Tissue waste falls round the freezing shelf of a cryostat, and a loose cover should keep it off the shelf, its pipes and the drain, while melt water still reaches that drain. In mm back from the shelf's front edge, right from the chamber's left wall and up from the shelf's top, the shelf measures 190 × 90; round-ended bars, 17 wide and 8 high, run between end centres 25 and 170 at 72 right, and 108 and 170 at 34 right, and a colder block, 34 wide, runs from 25 to 75 at 34 right. The floor lies 91 below in a channel from −10 to 20 back and rises 1.5° to either side, the drain is at 5/104, the pipes leave the shelf's rear 21 below its top, and the microtome's side stands at 184 right; the chamber is wiped with 70% ethanol, and 400 covers are needed a year.

One sheet has to bridge the shelf and the floor beside it without damming the melt water. It is 1 mm stainless steel, which stands the wet and the ethanol, laser cut and folded along two sides.

The top, 260 × 157 mm, lies on the shelf and ends 26 mm short of the microtome. It overhangs the shelf by 68 mm there, so a flange carries that edge. The flange's lower edge is cut to the floor's 1.5° slope, stands on it at the rear and passes 3 mm above the channel. The front flange ends about 5 mm above the floor. Water runs under both to the drain.

The openings clear the colder block by 2 mm and the bars by 1 mm all round, so that the sheet carries no heat into the block. The cover is loose, and with 2 mm at the bars too it could slide until it touched the block. The bars' openings are therefore only 19 mm wide, with end radii of 9.5 mm: the bars stop the sheet after 1 mm, short of the block. The rear has no flange, because the pipes leave there, and the chamber wall closes the left side.

The model, in FreeCAD:

```python
"""Shelf cover, drawn where it lies in the chamber: x runs back, y to the left and z up.

The shelf's front edge is at x = 50, the chamber's left wall at y = 228 and the shelf's top at z = 784.
"""

from math import cos, radians, sin, tan
import FreeCAD as App
import Part
from FreeCAD import Vector

DECK_Z = 640
LINER_HALF = 228
SUMP_Z = 693
SUMP_HALF = 15
FALL = 1.5
LINER_BACK = 395
DRAIN = (55, 124)


def floor_z(x):
    """The floor falls to a channel across the drain."""
    return SUMP_Z + max(abs(x - DRAIN[0]) - SUMP_HALF, 0) * tan(radians(FALL))


SHELF_Z = (760, 784)
LEFT_ROW, RIGHT_ROW, STATIONS = 194, 156, (75, 125, 158, 189, 220)


def flange(start, out, run, height, t):
    """A flange bent down from the sheet's edge, with its outside 2 t beyond start."""
    def at(u, v):
        return start + out * u - Vector(0, 0, v)

    c, s = cos(radians(45)), sin(radians(45))
    edges = [
        Part.Arc(at(0, 0), at(2 * t * s, 2 * t * (1 - c)), at(2 * t, 2 * t)),
        Part.LineSegment(at(2 * t, 2 * t), at(2 * t, height)),
        Part.LineSegment(at(2 * t, height), at(t, height)),
        Part.LineSegment(at(t, height), at(t, 2 * t)),
        Part.Arc(at(t, 2 * t), at(t * s, t * (2 - c)), at(0, t)),
        Part.LineSegment(at(0, t), at(0, 0)),
    ]
    return Part.Face(Part.Wire([e.toShape() for e in edges])).extrude(run)


BARS = [(STATIONS[0], STATIONS[-1], RIGHT_ROW), (STATIONS[2], STATIONS[-1], LEFT_ROW)]


def island(first, last, y, r, z):
    edges = [
        Part.LineSegment(Vector(first, y - r, z[0]), Vector(last, y - r, z[0])),
        Part.Arc(Vector(last, y - r, z[0]), Vector(last + r, y, z[0]), Vector(last, y + r, z[0])),
        Part.LineSegment(Vector(last, y + r, z[0]), Vector(first, y + r, z[0])),
        Part.Arc(Vector(first, y + r, z[0]), Vector(first - r, y, z[0]), Vector(first, y - r, z[0])),
    ]
    return Part.Face(Part.Wire([e.toShape() for e in edges])).extrude(Vector(0, 0, z[1] - z[0]))


top = SHELF_Z[1] + 1
t = 1
# the flat of the sheet, inside the bends
x0, x1 = 15 + 2 * t, 275
y0, y1 = 70 + 2 * t, LINER_HALF - 1
sheet = Part.makeBox(x1 - x0, y1 - y0, t, Vector(x0, y0, top - t))
corner = Vector(x0, y0, top)
# "front" is the flange toward the microtome, "side" the one before the shelf's front edge
front = flange(corner, Vector(0, -1, 0), Vector(x1 - x0, 0, 0), top - SUMP_Z - 3, t)
side = flange(corner, Vector(-1, 0, 0), Vector(0, y1 - y0, 0), top - SUMP_Z - 6, t)
cover = sheet.multiFuse([front, side]).removeSplitter()

# it stands on the floor's slope and bridges the channel
channel_end = DRAIN[0] + SUMP_HALF
slope = Part.Face(Part.makePolygon([
    Vector(channel_end, 69, floor_z(channel_end)),
    Vector(LINER_BACK, 69, floor_z(LINER_BACK)),
    Vector(LINER_BACK, 69, DECK_Z),
    Vector(channel_end, 69, floor_z(channel_end)),
])).extrude(Vector(0, 3, 0))
cover = cover.cut(slope)

# 1 mm round the bars and 2 mm round the colder block: the bars stop the loose sheet short of the block
for bar in BARS:
    cover = cover.cut(island(*bar, 9.5, (top - t, top)))
cover = cover.cut(island(*STATIONS[:2], LEFT_ROW, 19, (top - t, top)))

result = cover.removeSplitter()
Part.show(result)
```
